- Housing for a thermal camera on top of a patrol robot's turning head. It is the highest thing on the robot, and seen from all sides.
- Camera: 108 × 34 mm with round ends, 36 mm deep. Its lenses end 44 mm ahead of its back, flush with the housing's front. Two M3 threads in the back, 60 mm apart. The lead leaves downward from the middle of its width, 13 mm ahead of its back.
- Window: 135.4 × 59.4 mm with round ends, 2 mm thick, flush in front.
- Below: a stalk with a top of 50 × 24 mm. Two 2.9 mm tapping screws come up through it, 34 mm apart and 7.5 mm proud, with a 14 mm lead hole between. The stalk's middle lies 31 mm behind the front.
- It pans at 60° a second; indoors; 100 a year.

The window sets the front: a shape with round ends, 160 × 84 mm, leaves a 12 mm border round it. The depth of 62 mm puts the stalk in the middle and leaves room behind the camera for its mounts.

I sinter it in PA12, then fill and paint it. Walls are 2.5 mm. The front edge is R10 and the rear R22, so the back looks lighter. A hollow body with posts inside, open only in front, would need a costly mould.

In front, a 136 × 60 mm recess, 2 mm deep, takes the window, with a ledge 4 mm wide to bond it on. The opening inside the ledge, 128 × 52 mm, lets the camera in.

Two 11 mm posts from the back wall carry the camera. Their screws go in from behind, with the heads sunk to leave 3 mm under them. Two 9 mm bosses in the bottom, with 2.3 mm pilot holes, take the stalk's screws, and the lead drops through a 14 mm hole between them.

The model, in build123d:

```python
"""Module shell, drawn lying on its back, with the origin in the middle of its 160 x 84 x 62.
Its front faces +Z and its top +Y, so FRONT (-Y) points out of its bottom here, and DOWN (-Z) out of its back."""

from build123d import *

CLEAR = {2: 2.4, 2.5: 2.9, 3: 3.4, 4: 4.5, 5: 5.5, 6: 6.6}
LEAD_HOLE = 14
HEAD_WALL = 2.5
STALK_SCREW_X = 17
MODULE = (160, 84, 62)
MODULE_EDGES = (10, 22)
MODULE_FACE = (136, 60, 2)
THERMAL, THERMAL_SCREW_X = (108, 34, 36), 30
HEAD_BOSS = (9, 12)
HEAD_PILOT = (2.3, 10)
DOWN = (0, 0, -1)
FRONT = (0, -1, 0)
BOTH = (1, -1)
BELOW = (Align.CENTER, Align.CENTER, Align.MAX)


def facing(way, *points):
    """Places on a face, each with its z axis pointing out of the work."""
    return [Plane(p, z_dir=way).location for p in points]


def raised(places, height):
    return [p * Pos(0, 0, height) for p in places]


def behind(places, depth):
    """The same places seen from the far side, depth further in."""
    return [p * Pos(0, 0, -depth) * Rot(180, 0, 0) for p in places]


THERMAL_BACK = MODULE[2] / 2 - MODULE_FACE[2] - 6 - THERMAL[2]
THERMAL_HOLES = facing(DOWN, *[(s * THERMAL_SCREW_X, 0, THERMAL_BACK) for s in BOTH])


def bore(places, d, depth):
    with Locations(*places):
        Cylinder(d / 2, depth, align=BELOW, mode=Mode.SUBTRACT)


def pierce(places, d, depth):
    """A hole that also starts clear of the face."""
    bore(raised(places, 1), d, depth + 2)


def stadium(w, h, plane=Plane.XY):
    with BuildSketch(plane) as outline:
        SlotOverall(w, h)
    return outline.sketch


def module_form(inset):
    with BuildPart() as form:
        extrude(stadium(MODULE[0] - 2 * inset, MODULE[1] - 2 * inset), MODULE[2] / 2 - inset, both=True)
        fillet(form.edges().group_by(Axis.Z)[-1], MODULE_EDGES[0] - inset)
        fillet(form.edges().group_by(Axis.Z)[0], MODULE_EDGES[1] - inset)
    return form.part


front, bottom = Plane.XY.offset(MODULE[2] / 2), -MODULE[1] / 2
feet = facing(FRONT, *[(s * STALK_SCREW_X, bottom, 0) for s in BOTH])
with BuildPart() as room:
    add(module_form(HEAD_WALL))
    split(bisect_by=front.offset(-MODULE_FACE[2] - 2), keep=Keep.BOTTOM)
    bore(feet, HEAD_BOSS[0], HEAD_BOSS[1] + 1)
    bore(behind(THERMAL_HOLES, 0), 11, MODULE[2])
with BuildPart() as shell:
    add(module_form(0))
    add(room.part, mode=Mode.SUBTRACT)
    extrude(stadium(*MODULE_FACE[:2], front), -MODULE_FACE[2], mode=Mode.SUBTRACT)
    extrude(stadium(MODULE_FACE[0] - 8, MODULE_FACE[1] - 8, front), -MODULE_FACE[2] - 3, mode=Mode.SUBTRACT)
    bore(feet, HEAD_PILOT[0], HEAD_PILOT[1] + 2)
    pierce(facing(FRONT, (0, bottom, 0)), LEAD_HOLE, HEAD_WALL)
    bore(raised(THERMAL_HOLES, MODULE[2]), CLEAR[3], MODULE[2])
    bore(raised(THERMAL_HOLES, MODULE[2]), 6.5, MODULE[2] - 3)

result = shell.part
```
